We need 120 of these a year, two for each magnetic separator drum. The part joins a rolled stainless shell, 457 mm outside and 3 mm thick, to a removable end disc 564 mm across, and forms with it a rim that keeps the feed on the drum. The disc lies against the shell's end. From the drum's axis, it has holes for twelve M6 screws at a radius of 268 mm, and seats for two opposite 6 mm dowels at 250 mm, which must set it true to the shell. A fixed seal plate stands 16 mm in from the shell's end. A jam puts 145 N m through the joint, and the rims carry the 166 kg drum when it is drawn out. Wet, abrasive feed runs against it.

A flat ring welded round the shell gives the disc a face to sit on and the feed a wall to run against. I laser cut it from 8 mm 304, the shell's metal, so the weld is between like metals. Eight millimetres holds M6 threads and pressed dowels, and leaves 8 mm to the seal plate.

The outside matches the disc at 564 mm. The bore is 457.3 mm, which slips over the shell with 0.15 mm all round for welding.

Torque is no difficulty. If the dowels carried the whole jam alone, each would take 145 / (2 × 0.25) = 290 N, or 10 MPa in shear. Their real task is position.

Welding pulls a ring out of place, so the holes wait. Once both rings are on the shell, one jig centred on it taps the screw holes and reams those for the dowels. Both end discs then share the shell's axis.

The part in FreeCAD (millimetres):

```python
"""End ring."""

import FreeCAD as App
import Part
from FreeCAD import Vector
import math

RING_T = 8
WELD_PLAY = 0.3
SHELL_R = 228.5
HEAD_R = 282
HEAD_SCREW_R = 268
HEAD_SCREWS = 12
HEAD_PIN, HEAD_PIN_R = (6, 14), 250  # two dowels in each end ring set its head on the drum's axis


def holes(d, r, n):
    cutters = []
    for i in range(n):
        a = 2 * math.pi * i / n
        pos = Vector(r * math.cos(a), r * math.sin(a), -1)
        cutters.append(Part.makeCylinder(d / 2, RING_T + 2, pos))
    return cutters


ring = Part.makeCylinder(HEAD_R, RING_T)
bore = Part.makeCylinder(SHELL_R + WELD_PLAY / 2, RING_T + 2, Vector(0, 0, -1))
screws = holes(6, HEAD_SCREW_R, HEAD_SCREWS)  # M6
pins = holes(HEAD_PIN[0], HEAD_PIN_R, 2)

result = ring.cut([bore] + screws + pins)
Part.show(result)
```
